- Cross member at each end of a lifting deck's welded steel frame; the front one also supports a robot arm.
- Datum: the deck's centre line and the underside of its top plate, which is welded on.
- Two side rails, 38.1 mm wide and 19.05 mm deep, butt against it from 171.9 to 210 mm each side of the centre line.
- The finished deck is 420 mm wide, including a push-in plastic cap with a 2.5 mm head on each end of this member.
- A 9.5 mm steel pad under the arm is welded to the front member over its middle 180 mm. It presses up or down there with up to 1.4 kN.
- Humid greenhouse air; coated with the frame.
- 300 a year.

Square steel tube of 19.05 mm matches the depth of the rails, so the top plate lies flat on all of them and the frame welds without packing. The caps fit its open ends.

The length is 420 less two cap heads: 415 mm, sawn square, with no holes.

The wall is 1.6 mm. Between the rails the tube spans 344 mm. With 1.4 kN spread over the middle 180 mm, the bending moment is 700 N × (172 - 45) mm = 89 N m. On a section of about 560 mm³ that is 159 MPa, inside mild steel's 235 MPa, even without help from the plate welded on top.

The rear member carries less, but the same piece serves both ends.

The part in CadQuery (millimetres):

```python
"""Deck end. x runs along the tube, z up; the origin is the tube's middle, on the deck's centre line and 9.525 below the top plate's underside."""

import cadquery as cq

DECK_W = 420
TUBE_W = 19.05
TUBE_WALL = 1.6
TUBE_INSIDE_R = 0.9
PLUG_HEAD = 2.5
DECK_END_LEN = DECK_W - 2 * PLUG_HEAD
width = TUBE_W
height = TUBE_W
wall = TUBE_WALL
length = DECK_END_LEN

bore = (
    cq.Workplane("XY")
    .box(length, width - 2 * wall, height - 2 * wall)
    .edges("|X")
    .fillet(TUBE_INSIDE_R)
)

result = (
    cq.Workplane("XY")
    .box(length, width, height)
    .edges("|X")
    .fillet(wall + TUBE_INSIDE_R)
    .cut(bore)
)
```
